A sloping control panel is sunk into a robot's nose hood. On each side, the gap between panel and hood must be closed. y is negative toward the nose, z is from the ground.

- The hood's cut-out has its sides 146 mm from the centre line and starts at y −510. The hood's top is at z 310; it rounds down with a 30 mm radius to a front skirt with its inner face at y −694.
- The panel is 283 mm wide and slopes 18° down from y −510, z 309. A 5 mm support frame, 285 mm wide, lies directly under its 3 mm sheet.
- Below, a carrier plate has its top at z 208, from y −674 to −578. It must bear the frame through this part.
- The end wall, inner face at y −683, reaches up to z 222 and must stay clear.
- Operators lean on the panel.
- 200 a year.

Between the frame's edge and the hood's cut-out there are 3.5 mm. A 3 mm sheet fits there with 0.5 mm to spare, so the cheek is a flat laser-cut piece of DC01 without bends.

It is welded to the frame's edge and stands on the carrier plate, so it closes the gap and holds the panel up at once. Its foot, from y −668 to −585, lies wholly on the carrier and is welded to it: a hand on the panel's upper end presses up to 75 mm behind the foot and would tip a loose one.

The upper edge is level with the hood at z 310, and a 28 mm radius at the front keeps the corner just inside the hood's rounding. The front edge stops 0.5 mm behind the skirt.

The lower edge steps up in front of the foot and passes about 15 mm over the end wall. At the back it slopes up to z 292 but still covers the frame's whole edge, so there is metal to weld along its full length.

CAD program (CadQuery, mm):

```python
"""Panel cheek, drawn lying flat: x here is the robot's y, y is its z, and the thickness runs across the robot."""

import cadquery as cq

SKIN = 3
DECK_Z = 310
HOOD_R = 30
HOOD_Y = 697
PANEL_Y = 510
END_TRAY_Z = 203
TRAY_T = 5


foot, back, front = END_TRAY_Z + TRAY_T, -PANEL_Y - 0.5, 0.5 + SKIN - HOOD_Y
cheek = (
    cq.Workplane("XY")
    .polyline([(back, DECK_Z), (front, DECK_Z), (front, 242), (-668, 230), (-668, foot), (-585, foot), (-570, 262), (back, 292)])
    .close()
    .extrude(SKIN)
    .edges(cq.selectors.NearestToPointSelector((front, DECK_Z, SKIN / 2)))
    .fillet(HOOD_R - 2)
    .edges(cq.selectors.NearestToPointSelector((-570, 262, SKIN / 2)))
    .fillet(20)
)

result = cheek
```
